An operator needs somewhere to park a hand control on a walk-behind site machine, so that it stays put over rough ground and its keys can still be pressed. The control is 200 mm long, 60 mm wide and 24.5 mm thick over its keys, which fill a strip 42 mm wide along the middle; it has a magnet in its back and a cord at its rear end, and is slid in from the rear. The holder will stand on the upper edge of an upright 6 mm steel lug, 100 mm long and 22 mm to one side of the holder's middle, in rain and mud, and tilts with the machine's boom until its rear end points 78° down; 300 are needed a year.

A magnet alone may let go on a kerb, so the control slides under two lips. I fold a channel from 2 mm S235 sheet, which the magnet can grip and which welds straight to the lug.

The channel is 210 mm long, and 216 mm with the tab at its front. Its rear is open, so the control's cord leaves freely and water runs out. Inside it is 27 mm high, 2.5 mm more than the control with its keys. It is 66 mm wide inside, and the lips stand 48 mm apart. A control pushed to one side, 3 mm off the middle, still has 3 mm of lip over its far edge, and its 42 mm strip of keys ends just where the other lip begins. In a channel 80 mm wide with lips 56 mm apart, the far edge could stand 8 mm clear of its lip, and a kerb could lift it out.

A kerb that stops the machine also throws the control forward. The tab, 20 mm wide and folded up 12 mm high from the floor, stops it there and lets water past on both sides. With the boom up, the magnet alone would have to stop the control sliding out at the rear. So each side has a 5 mm hole, 10 mm from the rear end and 15 mm above the underside, for a bought elastic cord 4 mm thick. It is knotted into one hole and hooked into the other, behind the control and over the control's own cord, and leaves the control at most 2 mm to slide before it pulls. The operator must hook it each time: left loose, it leaves the rear to the magnet.

The blank is laser cut, with its holes. The lips and the tab are folded before the sides, while the press tool can still reach them.

The part in CadQuery (millimetres):

```python
"""Pendant holder. The pendant slides in from the rear, under two lips and up to a tab; an elastic cord is hooked across behind it."""

import cadquery as cq

PENDANT_HOLDER_T = 2
T = PENDANT_HOLDER_T

# channel with two lips, bent with an inside radius of 2 mm
inside = (
    cq.Workplane("XY", origin=(0, 3, T))
    .box(70 - 2 * T, 210, 31 - 2 * T, centered=(True, True, False))
    .edges("|Y")
    .fillet(2)
)
gap = cq.Workplane("XY", origin=(0, 3, 20)).box(48, 210, 20, centered=(True, True, False))
channel = (
    cq.Workplane("XY", origin=(0, 3, 0))
    .box(70, 210, 31, centered=(True, True, False))
    .edges("|Y")
    .fillet(2 + T)
    .cut(inside)
    .cut(gap)
)

# front tab; its bend starts 2 mm beyond the channel's end
tab = (
    cq.Workplane("YZ")
    .moveTo(-90, 0)
    .lineTo(-106 + T, 0)
    .tangentArcPoint((-108, 2 + T), relative=False)
    .lineTo(-108, 12)
    .lineTo(-108 + T, 12)
    .lineTo(-108 + T, 2 + T)
    .tangentArcPoint((-106 + T, T), relative=False)
    .lineTo(-90, T)
    .close()
    .extrude(10, both=True)
)

# the elastic cord's holes, through both sides
cord = cq.Workplane("YZ", origin=(0, 98, 15)).circle(2.5).extrude(40, both=True)

result = channel.union(tab).cut(cord)
```
